Two linear stages of a small robot each need a support for the free end of their ball screw.

- The screw's axis is 18 mm above the rail seat. Its 8 mm journal carries a 608 bearing, 8 x 22 x 7 mm, at 5 to 12 mm from the end wall.
- The screw is about 600 mm long and may grow 0.2 mm as it warms. The support must not resist that.
- The end wall has two M6 screw holes, 94 mm apart, at the height of the axis.
- Rails start 15 mm from the wall. On one stage they stand only 45 mm either side of the axis.
- On the other stage, two bought rubber pads, 12 mm across and 9 mm thick, must stop a slide plate. The plate lies 28 to 44 mm above the seat, and its edge must stop 23 mm from the wall. The push reaches 500 N.
- 50 a year, one design for both stages.

The bearing must slide, so its 22 mm seat runs straight through the block with no shoulder. The screw's growth then moves the bearing along the bore instead of loading it. A 0.5 mm chamfer leads it in.

The rails begin 15 mm from the wall, so I make the block 14 mm thick. That also puts the face of a 9 mm pad exactly 23 mm from the wall.

The block is 110 mm wide to surround the two M6 threads, 94 mm apart. It is 42 mm high, so a 12 mm pad centred 35 mm up has full backing and meets the slide plate squarely. The 500 N push goes straight through the block into the wall, not into the screws.

It is milled from aluminium 6061-T6 bar, and the bearing seat is bored. The plain rectangle serves both stages.

The part in CadQuery (millimetres):

```python
"""Tail block. Carries the floating bearing, which is free to slide in its bore."""

import cadquery as cq

LEAD_IN = 0.5  # chamfer at the mouth of every fit
AXIS_H = 18
TAIL_BEARING = (8, 22, 7)
TAIL_T = 14
TAIL_W = 110
TAIL_H = 42
TAIL_SCREW_Y = 47

block = cq.Workplane("XY").box(TAIL_T, TAIL_W, TAIL_H, centered=(False, True, False))

# An H7 bore with its lead-in
block = (
    block.faces(">X")
    .workplane(origin=(TAIL_T, 0, AXIS_H))
    .hole(TAIL_BEARING[1])
    .faces(">X")
    .edges("%CIRCLE")
    .chamfer(LEAD_IN)
)

block = (
    block.faces(">X")
    .workplane(origin=(TAIL_T, 0, AXIS_H))
    .pushPoints([(-TAIL_SCREW_Y, 0), (TAIL_SCREW_Y, 0)])
    .hole(6)
)

result = block
```
